Closes the rear of an oil-filled gear case in a robot's elbow, where a hollow spindle comes out. Datum: the case's rear face and the spindle axis.

- Case face: an octagon 190 mm across with 50 mm corners, and a 168 mm ground bore that is 6 mm deep at full size.
- Eight M5 threads on a 186 mm circle, the first at 22.5°.
- A 0.5 mm gasket lies between.
- Spindle: 80 mm in diameter, up to 60 rpm, ending 12 mm behind the case face.
- Shaft seal 80 × 95 × 7, to be carried by this part and pressed in from the oil side. Its lip must run within 0.05 mm of the spindle's axis.
- No pressure beyond the oil's own head; welding dust outside.
- 200 a year.

The seal's position is what matters here, and screws in clearance holes cannot centre it. A spigot does: 167.96 mm in the 168 mm bore, 5 mm long, of which 4.5 mm enters past the gasket. Spigot and seal seat are cut in the same set-up, so the error between them stays small.

The part starts as a 15 mm plate of 6061-T6, laser cut to the case's octagon. Milling takes the rim down to 10 mm and leaves the spigot standing. At this volume that is simpler than a casting, which would need the same cuts.

The 95 mm seat is 7 mm deep and ends on a shoulder round an 84 mm hole, so the seal cannot be pushed out to the rear and the spindle has 2 mm all round. Eight 5.5 mm holes take the screws. At 10 mm the rim is stiff enough to press the gasket evenly between them.

CAD program (FreeCAD, mm):

```python
"""Gear case lid. Z is the spindle's axis and points into the case; z = 0 is the lid's outer face, 10.5 mm behind the case's rear face."""

import math
import FreeCAD as App
import Part
from FreeCAD import Vector

SLIP = 0.04
LEAD_IN = 0.5
CLEAR = {5: 5.5}
CASE_HALF = 95
CASE_CHAMFER = 50
CASE_LID = 10
LID_SPIGOT = 5
RU124_BORE = 80
RU124_D = 165
SEAL_SEAT, SEAL_WIDTH = 95, 7


def polar(r, angle):
    return r * math.cos(math.radians(angle)), r * math.sin(math.radians(angle))


def ring(pcd, count, start=0):
    return [polar(pcd / 2, start + 360 * k / count) for k in range(count)]


def octagon(u0, u1, v0, v1, c):
    return [(u0 + c, v0), (u1 - c, v0), (u1, v0 + c), (u1, v1 - c), (u1 - c, v1), (u0 + c, v1), (u0, v1 - c), (u0, v0 + c)]


LID_SCREWS = ring(186, 8, 22.5)
CASE_BORE = RU124_D + 3
THICK = CASE_LID + LID_SPIGOT

# Plate with rounded corners
corners = [Vector(u, v, 0) for u, v in octagon(-CASE_HALF, CASE_HALF, -CASE_HALF, CASE_HALF, CASE_CHAMFER)]
plate = Part.Face(Part.makePolygon(corners + corners[:1])).extrude(Vector(0, 0, CASE_LID))
plate = plate.makeFillet(8, [e for e in plate.Edges if e.BoundBox.ZLength > CASE_LID / 2])

# Spigot with a chamfered end
spigot = Part.makeCylinder((CASE_BORE - SLIP) / 2, THICK)
spigot = spigot.makeChamfer(LEAD_IN, [e for e in spigot.Edges if e.CenterOfMass.z > THICK - 0.01])
lid = plate.fuse(spigot).removeSplitter()

# Bore and screw holes
tools = [Part.makeCylinder((RU124_BORE + 4) / 2, THICK + 2, Vector(0, 0, -1))]
tools += [Part.makeCylinder(CLEAR[5] / 2, CASE_LID + 2, Vector(x, y, -1)) for x, y in LID_SCREWS]

# An H7 seat with a lead-in
r = SEAL_SEAT / 2
tools.append(Part.makeCylinder(r, SEAL_WIDTH, Vector(0, 0, THICK - SEAL_WIDTH)))
tools.append(Part.makeCone(r, r + LEAD_IN, LEAD_IN, Vector(0, 0, THICK - LEAD_IN)))

for tool in tools:
    lid = lid.cut(tool)

result = lid.removeSplitter()
Part.show(result)
```
